- Carries 24 tilting tool pots and turns them by 15° in 0.7 s. Axis horizontal; y runs rearward from the pot mouths, in mm.
- Pots: every 15°, pins Ø10 × 58, with ends flattened to 8.2, at radius 257.5, y = 93. Levers 36 wide, each of two cheeks 4.5 thick with open room between them, swing through 90°. Level, their flat backs lie at 45°, y + 148.9 from the axis, and need a stop there.
- One pot must come out from the front by itself.
- Bearing: six Ø22 rollers with M10 studs and 8.4 high nuts, at radius 96, behind y = 111.
- Axial guides: six pads at radius 125 behind; fixed strips in front, at y = 88.9, between radii 116 and 149.
- Drive: a slotted ring, radii 147 to 199, on the back at y = 111, with eight M6 screws and two Ø6 pins at radius 175.
- Home mark: an M8 × 16 socket head screw in front, at x = 60 to the right and z = 150 up from the axis when the disc is at home. Its head stands at y = 86.5, 0.9 from a fixed sensor.
- Loads: 120 kg of tools, 162 N m when one-sided.
- Coolant mist; 400 a year.

The disc starts and stops at every step, so mass counts. In A356 it weighs about 11 kg; in iron it would be about 29. At 400 a year I have it sand-cast, then turn and mill the working faces.

The plate is 22 mm thick. Inside radius 112 mm it thins to 12 mm, so the roller nuts stay behind the front face that the strips touch.

Slots 36.6 mm wide let the levers swing. Between them stand 24 lugs with a groove 10.04 mm wide and 8.1 mm deep, open to the front. The flattened pins stand 0.1 mm proud in it, so a washer clamps them. Each lug has one M8 thread for two neighbouring pin ends, and two screws free one pot.

A raised ring in front, up to y = 73, carries the 45° cone. It stops the levers after about 0.5 mm, so a pot can't tip backward.

The back has the threads for pads and drive ring.

CAD program (FreeCAD, mm):

```python
"""Disc."""

import math
import FreeCAD as App
import Part
from FreeCAD import Vector


def cos(angle):
    return math.cos(math.radians(angle))


POT_COUNT = 24
POT_STEP = 360 / POT_COUNT
POT_CIRCLE_R = 306.5
PIVOT_Y = 93
PIVOT_OFF = 49
PIVOT_D = 10
PIVOT_FLATS = 8.2
PIVOT_R = POT_CIRCLE_R - PIVOT_OFF
POT_HUB_R = 11
CHEEKS_W = 36
DISC_FRONT, DISC_BACK, DISC_BORE_R, DISC_R = 89, 111, 80, 273
DISC_WEB_Y, DISC_WEB_R, DISC_RING_Y, DISC_RING_R, SLOT_FLOOR_R, LUG_R = 99, 112, 73, 210, 231, 258.5  # each lug's screw stands in line with the two pin ends that it clamps
PIN_GROOVE_W, PIN_GROOVE_Y, LUG_RELIEF_D, PAD_TAP, DOG_SEAT = PIVOT_D + 0.04, PIVOT_Y + PIVOT_FLATS / 2, 9, 13.5, (14, 5.5)
RACE_R = 85
STUD_ROLLER_D = 22
PAD_R = 125
GENEVA_SCREW_R = 175
GENEVA_TAP = 15.5
GENEVA_PIN_D = 6
HOME_XZ = (60, 150)
PITCH = {4: 0.7, 5: 0.8, 6: 1, 8: 1.25, 10: 1.5, 12: 1.75, 16: 2, 20: 2.5}
BACK = Vector(0, 1, 0)
FRONT = Vector(0, -1, 0)


def circle_of(radius, count, start=0, y=0):
    """Points around the disc's axis."""
    return [App.Rotation(BACK, start + 360 * k / count).multVec(Vector(radius, y, 0)) for k in range(count)]


LUGS = circle_of(LUG_R, POT_COUNT, POT_STEP / 2, DISC_FRONT)
STUD_ROLLERS = circle_of(RACE_R + STUD_ROLLER_D / 2, 6, 0, DISC_BACK)
PADS = circle_of(PAD_R, 6, 30, DISC_BACK)
GENEVA_SCREWS = circle_of(GENEVA_SCREW_R, 8, 0, DISC_BACK)
GENEVA_PINS = circle_of(GENEVA_SCREW_R, 2, POT_STEP, DISC_BACK)
HOME_DOG = [Vector(HOME_XZ[0], DISC_FRONT, HOME_XZ[1])]


def polygon(points):
    return Part.Face(Part.makePolygon(points + points[:1]))


def pin_prism(flat_r):
    """A prism with a flat at each pot, from the pin groove's floor to beyond the disc's front."""
    corners = circle_of(flat_r / cos(POT_STEP / 2), POT_COUNT, POT_STEP / 2, PIN_GROOVE_Y)
    return polygon(corners).extrude(FRONT * PIVOT_D)


def bore(shape, places, way, d, depth):
    """Bores into the shape from each place, along way."""
    return shape.cut([Part.makeCylinder(d / 2, depth, place, way) for place in places])


def tap(shape, places, way, size, depth):
    """A blind thread, with its core hole two pitches deeper."""
    core, deep = size - PITCH[size], depth + 2 * PITCH[size]
    shape = bore(shape, places, way, size, depth)
    shape = bore(shape, places, way, core, deep)
    return shape.cut([Part.makeCone(core / 2, 0, 0.18 * core, place + way * deep, way) for place in places])


def disc_section():
    """(radius, y), from the bore over the front to the edge, and back over the rear."""
    cone_r = PIVOT_R - PIVOT_Y - POT_HUB_R / cos(45) - 0.1  # the levers' backs rest on this cone
    return [(DISC_BORE_R, DISC_WEB_Y + 0.5), (DISC_BORE_R + 0.5, DISC_WEB_Y), (DISC_WEB_R - 1, DISC_WEB_Y), (DISC_WEB_R, DISC_WEB_Y - 1), (DISC_WEB_R + 1, DISC_FRONT),
            (DISC_RING_R - 2, DISC_FRONT), (DISC_RING_R - 1, DISC_FRONT - 1), (DISC_RING_R, DISC_RING_Y), (cone_r + DISC_RING_Y, DISC_RING_Y), (cone_r + DISC_FRONT, DISC_FRONT),
            (DISC_R - 0.5, DISC_FRONT), (DISC_R, DISC_FRONT + 0.5), (DISC_R, DISC_BACK - 7), (DISC_R - 7, DISC_BACK), (DISC_BORE_R + 0.5, DISC_BACK), (DISC_BORE_R, DISC_BACK - 0.5)]


disc = polygon([Vector(r, y, 0) for r, y in disc_section()]).revolve(Vector(0, 0, 0), BACK, 360)

# Gaps for the pots' levers, and the groove for their pins
gap_w = CHEEKS_W + 0.6
gap = Part.makeBox(50, DISC_BACK - DISC_RING_Y, gap_w, Vector(SLOT_FLOOR_R, DISC_RING_Y, -gap_w / 2))
gap = gap.makeFillet(6.5, [e for e in gap.Edges if e.BoundBox.YLength > 1])
disc = disc.cut([gap.rotated(Vector(0, 0, 0), BACK, POT_STEP * k) for k in range(POT_COUNT)])
disc = disc.cut(pin_prism(PIVOT_R + PIN_GROOVE_W / 2).cut(pin_prism(PIVOT_R - PIN_GROOVE_W / 2)))

disc = bore(disc, LUGS, BACK, 8, DISC_BACK - DISC_FRONT)
disc = bore(disc, LUGS, BACK, LUG_RELIEF_D, PIN_GROOVE_Y - DISC_FRONT)
disc = bore(disc, STUD_ROLLERS, FRONT, 10, DISC_BACK - DISC_WEB_Y)
disc = tap(disc, PADS, FRONT, 6, PAD_TAP)
disc = bore(disc, HOME_DOG, BACK, *DOG_SEAT)
disc = bore(disc, HOME_DOG, BACK, 8, DISC_BACK - DISC_FRONT)
disc = tap(disc, GENEVA_SCREWS, FRONT, 6, GENEVA_TAP)
disc = bore(disc, GENEVA_PINS, FRONT, GENEVA_PIN_D, DISC_BACK - DISC_FRONT)

result = disc.removeSplitter()
Part.show(result)
```
